- One of two side plates of an arm that carries a film camera from the top of a lift column down to near the floor.
- Datum: the column's axis and the underside of the clamp block on its mount.
- Clamp block: 80 mm high, with a flat face 60 mm from the axis.
- Camera ring: 170 mm in diameter, 48 mm high, centred 668 mm out, underside 616 mm below the datum. Its flat faces the column, 85 mm short of its centre.
- The arm is 64 mm wide overall.
- Housings on the column reach 253 mm from the axis. With the lift down their tops are 108 mm below the datum, and the arm must turn round them.
- A plate under the block has a 66 mm radius on this side.
- Camera and head: 30 kg. The picture mustn't bounce.
- An accessory knob with an M8 stud is wanted halfway down. It screws into one of the five webs that are welded between the plates, 319 mm from the axis and 285 mm below the datum.
- 80 a year, dry use.

Stiffness matters more than strength here, and a deep flat plate gives it cheaply. The plate is laser-cut from 12 mm aluminium 6061-T6. The whole gooseneck curve is then one outline, without a joint along its length, and it welds to block and ring at its two ends.

The upright part runs from 278 to 360 mm from the axis. Its inner edge clears the housings by 25 mm. Two plates, 82 mm deep, bend so little under 30 kg that the upright lowers the camera by only about 0.3 mm.

The lower arm is 48 mm deep, like the ring it meets. At its root the stress is 294 N x 308 mm / (24 x 48² / 6) = 10 MPa, so the softening beside the welds does no harm.

Corners have radii from 25 to 90 mm, which carry the load round the bends. The underside starts to drop 84 mm from the axis, outside the plate below it. A 10 mm hole, 285 mm down, passes the accessory stud. Powder coating follows the welding.

CAD program (OpenSCAD, mm):

```openscad
// Gooseneck side, laid flat: x runs out from the column's axis, y up from the clamp block's underside.

$fn = 180;
eps = 0.01;

NECK_T = 12;
NECK_HEAD_H = 80;
// heights from the clamp block's underside
NECK_IN = 278;
NECK_OUT = 360;
NECK_LOW = -616;
NECK_ARM_H = 48;
REACH = 668;
NECK_KNOB = [319, -285];  // out, up
MITCHELL_D = 170;

NECK_ROOT = 60;
NECK_TIP = REACH - MITCHELL_D / 2;

arm = NECK_LOW + NECK_ARM_H;

function xy(p) = [p[0], p[1]];
function unit(v) = v / norm(v);

// The arc of radius r that rounds corner p, between its neighbours a and b.
function rounded(a, p, b, r) =
    let (
        u = unit(a - p),
        v = unit(b - p),
        half = acos(u * v) / 2,
        centre = p + unit(u + v) * r / sin(half),
        start = p + u * r / tan(half) - centre,
        from = atan2(start[1], start[0]),
        turn = (u[0] * v[1] - u[1] * v[0] < 0 ? 1 : -1) * (180 - 2 * half),
        steps = ceil($fn * abs(turn) / 360)
    )
    [for (i = [0:steps]) centre + r * [cos(from + turn * i / steps), sin(from + turn * i / steps)]];

// A closed outline through [x, y]; a third number rounds that corner.
module outline(corners) {
    n = len(corners);
    polygon([
        for (i = [0:n - 1])
            let (p = corners[i])
            each len(p) > 2
                ? rounded(xy(corners[(i + n - 1) % n]), xy(p), xy(corners[(i + 1) % n]), p[2])
                : [p]
    ]);
}

difference() {
    linear_extrude(NECK_T)
        outline([
            [NECK_ROOT, 0], [90, 0, 30], [NECK_IN, -76, 35], [NECK_IN, NECK_LOW, 65],
            [NECK_TIP, NECK_LOW], [NECK_TIP, arm], [NECK_OUT, arm, 25],
            [NECK_OUT, -30, 70], [155, NECK_HEAD_H, 90], [NECK_ROOT, NECK_HEAD_H]
        ]);
    translate([NECK_KNOB[0], NECK_KNOB[1], -eps])
        cylinder(r = 5, h = NECK_T + 2 * eps);
}
```
